This is the seat at the bottom of a landing funnel: a legless quadcopter slides down into it and stands there. Heights count from the surface that the aircraft stands on.

The aircraft's lower end is a flat of 27 mm radius, which rounds out to 39 mm radius at 26 mm height and is straight above. The aircraft's own drain, a 3 mm hole, opens at the edge of the flat. The funnel ends at 60 mm height with an 82 mm bore. Its foot is 98 mm in outside diameter and 14 mm tall, glued up from four quarters that must be held together. Each quarter has an M3 thread facing outwards at 67 mm height, 90° apart.

The loaded aircraft weighs up to 2 kg and lands at up to 0.5 m/s. If somebody lifts it by one edge while it is docked, the seat may see 5.6 N m. Rain or dew must not collect. Ten a year.

One printed PETG piece does both jobs: it hoops the funnel's foot and seats the aircraft. The socket is 98.6 mm across and 14 mm deep, with a 3 mm wall. Four M3 screws pass through it, and small flats let their heads bear squarely.

Below the socket the bore stays at 82 mm, flush with the funnel, so the body meets no step. The last 13 mm narrow at 45° to a floor of 28 mm radius. That leaves the aircraft's foot only 1 mm of side play, while it still stands on its flat end. Under 5.6 N m the foot can ride up the cone until the body's straight part, 26 mm up, meets the bore. The load is then taken between there and the top of the bore, 34 mm apart, as about 165 N each way.

The floor is 3 mm thick, with a 20 mm drain in the middle. It prints upright on that floor: the cone and the flare under the socket lean out at about 45°, so they need little or no support.

The drain alone would not empty the seat while the aircraft is docked: the flat foot, 27 mm in radius, covers the drain of 10 mm radius, and rain would stand in the gap round the foot, where it can enter the aircraft by its own drain hole. So four slots, 6 mm wide and cut right through the floor, run from the drain to 29 mm radius, 1 mm into the cone. A foot pushed 1 mm aside, straight towards a slot, all but closes it, as the foot's rounding then lies along the cone; the other three stay open at their ends, and the water runs round to them. The wall outside the slots' ends is still 1.2 mm thick at the underside and 4 mm at the floor's top, and the floor between the slots carries the rim of the foot close to the wall.

The part in OpenSCAD (millimetres):

```openscad
// Throat sleeve. Hoops the funnel's foot and seats the aircraft's lower end on its floor

$fn = 192;

GUARD_Z = 335; // the aircraft's datum above the ground, docked
PLAY = 0.5; // a printed hole or pocket is so much wider than what goes into it
M3 = 3;
M3_PRINTED = M3 + PLAY;
WASHER_D = 7;
BODY_R = 39;
CUP_Z = -228;
CUP_END_R = 27;
SLIP = 0.3;
CARTON_H = 255;
SECTORS = 4;
THROAT_R = BODY_R + 2;
FLARE_R = 100;
RIM_H = 12;
LIP_Z = CARTON_H + RIM_H;
FOOT_R = 49;
FOOT_H = 14;
SLEEVE_T = 2.4;
SOCKET_T = 3;
DRAIN_D = 20;
DRAIN_SLOT_W = 6;
DRAIN_SLOT_PAST = 1; // past: how far each slot runs into the cone
THROAT_Z = LIP_Z - FLARE_R;
DOCK_Z = GUARD_Z + CUP_Z;
eps = 0.01;

top = THROAT_Z - DOCK_Z;
socket = FOOT_R + SLIP;
outer = THROAT_R + SLEEVE_T;
flare = socket + SOCKET_T - outer;
seat = CUP_END_R + 1;

// Places children so that their z axis faces away from the body's axis.
module radial(angle, radius, height) {
    rotate([0, 0, angle])
        translate([radius, 0, height])
            rotate([0, 90, 0])
                children();
}

module sleeve() {
    difference() {
        rotate_extrude()
            polygon([
                [DRAIN_D / 2, 0],
                [DRAIN_D / 2, -SOCKET_T],
                [seat + SLEEVE_T, -SOCKET_T],
                [outer, THROAT_R - seat - SOCKET_T + 1],
                [outer, top - SOCKET_T - flare],
                [socket + SOCKET_T, top - SOCKET_T],
                [socket + SOCKET_T, top + FOOT_H],
                [socket + 0.6, top + FOOT_H],
                [socket, top + FOOT_H - 0.6],
                [socket, top],
                [THROAT_R, top],
                [THROAT_R, THROAT_R - seat],
                [seat, 0]
            ]);

        // Two crossed cuts make four slots, which drain the gap round the aircraft's foot
        for (turn = [0, 90])
            rotate([0, 0, turn])
                cube([2 * (seat + DRAIN_SLOT_PAST), DRAIN_SLOT_W, 4 * SOCKET_T], center = true);

        for (k = [0 : SECTORS - 1])
            radial(45 + 90 * k, FOOT_R + SOCKET_T, top + FOOT_H / 2) {
                cylinder(d = WASHER_D, h = 1);
                translate([0, 0, -2 * SOCKET_T])
                    cylinder(d = M3_PRINTED, h = 2 * SOCKET_T + eps);
            }
    }
}

sleeve();
```
